Tyre for the driven, steered front wheels of a robotic mower that climbs 35° grass banks. It must grip wet turf without cutting it. Two per mower, so 40,000 a year.

Datum: the wheel's axis and middle plane, outboard positive.

- **Rim:** glass-filled polypropylene. Its outside runs from radius 59 at −33 mm to 58.2 at +22, then steps in to 53 at +24.5 and ends in a ring of radius 49 to 51.5 at +28.
- **Running radius:** 70 mm, which sets the mower's height.
- **Room:** the wheel's leg stands at −43 mm, and its collar passes 75 mm above the axis. A hub cap 96 mm across sits on the rim's outer face.
- **Loads:** about 50 N standing, 6.6 N m peak drive torque, and a 300 N knock from the front.

Peak drive puts 6.6/0.070 = 94 N on the tread, so the tyre must not creep on its rim. We mould it straight over the rim in a TPE grade that bonds to polypropylene. The bond covers about 24,000 mm², and no glue or bead is needed.

The band is 66 mm wide and about 6 mm thick at the middle. Outboard it wraps over the rim's shoulder and ring, so a low kerb rubs on soft material, and it ends just clear of the hub cap.

Grip comes from 70 square studs, in 20 rows of four and three by turns, so that each row stands in the gaps of the last. They rise 5.5 mm above the band to the 70 mm radius and taper to 4 mm square at the tip. The taper gives a stiff root and helps the soft studs bend out of the mould's four slides. The edge at −33 mm stays 10 mm from the leg.

The part in CadQuery (millimetres):

```python
"""Front tyre."""

import cadquery as cq

FRONT_R = 70
FRONT_RIM = [(49, 28), (51.5, 28), (53, 24.5), (58.2, 22), (59, -33)]
FRONT_TREAD = [(61, -33), (64, -28), (64.5, 0), (64, 24), (57, 33), (49.4, 33)]
FRONT_STUDS = (20, 15, 7.5, 4)

rows, pitch, foot, tip = FRONT_STUDS
root = FRONT_TREAD[1][0] - 1
stud = (
    cq.Workplane("YZ", origin=(root, 0, 0))
    .rect(foot, foot)
    .workplane(offset=FRONT_R - root)
    .rect(tip, tip)
    .loft(ruled=True)
    .val()
)
studs = [
    stud.moved(cq.Location((0, 0, (k - (3 - row % 2) / 2) * pitch - 1), (0, 0, 1), 360 * row / rows))
    for row in range(rows)
    for k in range(4 - row % 2)
]

result = (
    cq.Workplane("XZ")
    .polyline(FRONT_RIM + FRONT_TREAD)
    .close()
    .revolve(360, (0, 0, 0), (0, 1, 0))
    .union(cq.Workplane("XY").newObject(studs))
)
```
